Design the push button that passes a finger's press through an instrument's front panel to the power switch behind it.

Datum is the free end of the switch's stem, with forward positive. The stem is 3.5 mm in diameter, moves 0.3 mm and needs up to 3 N; its dome pushes it back. The panel has a round hole on the same axis, 26 mm in diameter at its inner end and slightly wider toward the front. The inner end lies at 5.4 mm. The panel's front is bowed, so the hole's front edge lies between 15.5 and 17.0 mm.

The button goes in from behind before the switch board is fitted, and must not fall out forward. It must stay proud of the panel all round, even when pressed. Tolerances must never leave it holding the switch down. Users may wear gloves and wipe the panel with a damp cloth. Quantity: 500 a year.

Everything here is round and only 500 are needed a year, so I turn it from acetal bar and save a mould. Acetal also slides well in a plastic hole without grease.

The body is 25.6 mm in diameter, which leaves 0.2 mm all round at the hole's narrow end. It is 18 mm long overall, so its face stands 1.0 to 2.5 mm proud of the bowed panel and still at least 0.7 mm after the 0.3 mm press. A 0.8 mm chamfer takes the sharp edge off the face.

A 28 mm flange behind the hole keeps the button in. Its front lies at 5 mm and the hole's inner end at 5.4 mm. That 0.4 mm of play means the panel can't push the button onto the switch. At the back, a 6 mm stub covers the 3.5 mm switch stem even when the button sits to one side.

CAD program (FreeCAD, mm):

```python
"""Power button."""

from math import sqrt

import FreeCAD as App
import Part
from FreeCAD import Vector

STAY_X = -122
NOSE = -152
BOW = 5200
POWER_KEY = (301, 26)


def bowed(y):
    """How far the front falls back at y."""
    return BOW - sqrt(BOW**2 - y**2)


def key(y, d):
    top = round(STAY_X - 5 - NOSE - bowed(y) + 1.5)
    stem = Part.makeCylinder(6 / 2, 3)
    flange = Part.makeCylinder((d + 2) / 2, 2, Vector(0, 0, 3))
    cap = Part.makeCylinder((d - 0.4) / 2, top - 0.8 - 5, Vector(0, 0, 5))
    rim = Part.makeCone((d - 0.4) / 2, (d - 2) / 2, 0.8, Vector(0, 0, top - 0.8))
    return stem.multiFuse([flange, cap, rim]).removeSplitter()


result = key(*POWER_KEY)
Part.show(result)
```
